The radio float of a seabed crawler hangs on an arm during the drive to the water, and later pulls on a tether. One stem does both jobs.

- Datum: top of the lid's boss, z outward from the float, mm.
- Lid: acetal, boss 32 across at the top, M10 thread 28.5 deep.
- Arm: 12.7 thick, centred on z 30.35, with a 20 hole. The stem enters from below. A hand knob with an M6 stud comes in from the side and reaches to 7 from the axis.
- A 3 mm cord is spliced round the stem between lid and arm, and must not slide off.
- Loads: 700 N on the cord, along the axis or sideways; 225 N upward on the knob when a wave lifts the hung float.
- Salt water. 20 a year.

Two round jobs on one axis make a turned part: 6061-T6 bar, hard anodised, with an M10 end 26 mm long.

The stem is 19.8 mm across, an easy fit in the arm's 20 mm hole. Two necks of 14 mm, each 6.4 wide, do the work. The knob's stud enters the upper one, at z 30.35, and touches its bottom, so the float neither drops nor rises. The cord is spliced into the lower one, at z 12. That is low enough to stay below the arm, and it keeps the sideways lever short. Square rims would cut a cord pulled over them with 700 N, so both rims of this neck are rounded to 1.5 mm before the stem is anodised. The loop still can't slide off, as it is spliced round 14 mm and the rims are 19.8 across.

Above the thread an undercut of 7.7 mm lets the shoulder sit flat on the boss. It is the weakest section. A 700 N pull along the axis gives 15 MPa, but the cord leaves the neck on one side, 11.4 mm off the axis. Those 8 N m pry at the shoulder's edge and add 17, so it is 32 MPa in all. Pulled sideways, 700 × 12 = 8.4 N m turns into a couple between the shoulder's edge and the undercut, about 0.85 kN or 18 MPa, as long as the stem is screwed down tight. Left loose, the undercut alone would bend under 700 × 16 = 11.2 N m, about 250 MPa, which is where 6061-T6 yields. Round all over, the stem would give a spanner no hold, so it has two flats 17 mm across, milled 7 mm down from its top, where they stay clear of the arm.

The top is bevelled to find the arm's hole.

The part in build123d (millimetres):

```python
"""Float stem. It screws into the lid at z = 0. The tether's lanyard is spliced round its lower neck, and the hanger's knob goes into the upper."""

from build123d import *

PLATE = 12.7
HANGER_Z = 1262
FLOAT_AT = (17, 540, 1005)
FLOAT_R = 175
STEM_D = 20
LID_BOSS_H = 56
STEM_THREAD = 26
LANYARD_Z = 12
RIM_R = 1.5
FLATS_W = 17
FLATS_H = 7


def turned(*profile):
    """Revolves (diameter, z) corners about z."""
    with BuildSketch(Plane.XZ) as section:
        Polygon(*[(d / 2, z) for d, z in profile], align=None)
    revolve(section.sketch, Axis.Z)


FLOAT_TOP = FLOAT_R + 2

neck, d = HANGER_Z + PLATE / 2 - FLOAT_AT[2] - FLOAT_TOP - LID_BOSS_H, STEM_D - 0.2
with BuildPart() as stem:
    turned((0, -STEM_THREAD), (8, -STEM_THREAD), (10, 1 - STEM_THREAD), (10, -4), (7.7, -4), (7.7, 0), (d, 0),
           *[corner for z in (LANYARD_Z, neck) for corner in ((d, z - 3.2), (14, z - 3.2), (14, z + 3.2), (d, z + 3.2))], (d, neck + 12), (d - 4, neck + 14), (0, neck + 14))
    rims = [e for e in stem.edges().filter_by(GeomType.CIRCLE) if e.radius > 7.1 and abs(e.center().Z - LANYARD_Z) < 4]
    fillet(rims, RIM_R)  # the cord bends over them
    with Locations(*[(k * (FLATS_W / 2 + 5), 0, neck + 14) for k in (1, -1)]):  # flats for a spanner, above the arm
        Box(10, STEM_D, 2 * FLATS_H, mode=Mode.SUBTRACT)

result = stem.part
```
